- Hand lever for the back of a dividing head. One works the spindle clamp, another the lever that drops the worm out of mesh, so 800 are used a year.
- Both seats have an M12 x 1.25 thread, with a flat face to tighten against.
- Clamp screw: the flat is the floor of a 16 mm counterbore, with 16 mm of thread below it.
- Worm lever: 14 mm thick and threaded through. It slides on the housing directly behind, which the handle must not touch.
- Load: 150 N across the handle, up to 50 mm from the seat, many times a day.
- Room: about 70 mm beyond the seat, where the two handles could meet. On the worm lever, the handle's axis comes down to 15 mm from the machine table.
- Gripped with wet, oily hands.

One handle serves both places, so the tighter seat sets each size. The threaded stub is 13.5 mm long. In the 14 mm lever its tip stays 0.5 mm off the housing, and in the clamp screw it does not reach the bottom.

A 15 mm shoulder fits the 16 mm counterbore and tightens on its floor. A relief 2 mm long and 10.2 mm thick lets the thread run out, so the shoulder can seat. It is also the thinnest section: 150 N x 0.05 m = 7.5 Nm bends it with about 72 MPa. That is modest for free-cutting steel, which is turned from bar in one piece and blackened.

The grip is 60 mm long, within the 70 mm available. It widens from 15 to 18 mm toward a round end, so a wet hand does not slide off. With its axis 15 mm from the table and 9 mm of radius, it would pass the table by only 6 mm. Fingers closed round the grip need about 25 mm, and would be caught, so the axis must stay at least 25 + 9 = 34 mm from the table. No shape of the handle gives that room. The designer of the worm lever is therefore asked to move the seat in from 60 to 38 mm from the lever's pivot, and 5 degrees further from its clamp slot. The axis then comes no lower than 35 mm, which leaves the fingers 35 - 9 = 26 mm, and the two handles keep their 70 mm of room. The nut on the worm shaft then stands close beside the first 13 mm of the grip, so the hand holds the outer 47 mm. At 38 mm, 150 N turns the lever with 5.7 Nm in place of 9 Nm, which is enough for an oiled sleeve with its clamp screw slack. The handle itself is the same for both seats.

CAD program (OpenSCAD, mm):

```openscad
// Handle.

$fn = 96;

LEVER_T = 14;
HANDLE_THREAD = [12, 1.25, 0.5 - LEVER_T, -2];  // diameter, pitch, from z, to z
THREAD_EDGE = 0.8;
NECK_D = 10.2;
GRIP_D = [15, 18];  // at the lever, at the dome
GRIP_L = 51;

// Outline (radius, z), revolved about z.
module handle() {
    r = HANDLE_THREAD[0] / 2;
    low = HANDLE_THREAD[2];
    high = HANDLE_THREAD[3];
    dome_r = GRIP_D[1] / 2;

    rotate_extrude()
        polygon([
            [0, low],
            [r - THREAD_EDGE, low],
            [r, low + THREAD_EDGE],
            [r, high - THREAD_EDGE],
            [r - THREAD_EDGE, high],
            [NECK_D / 2, high],
            [NECK_D / 2, 0],
            [GRIP_D[0] / 2, 0],
            for (i = [0 : $fn / 4])
                let (a = i * 360 / $fn)
                    [dome_r * cos(a), GRIP_L + dome_r * sin(a)]
        ]);
}

handle();
```
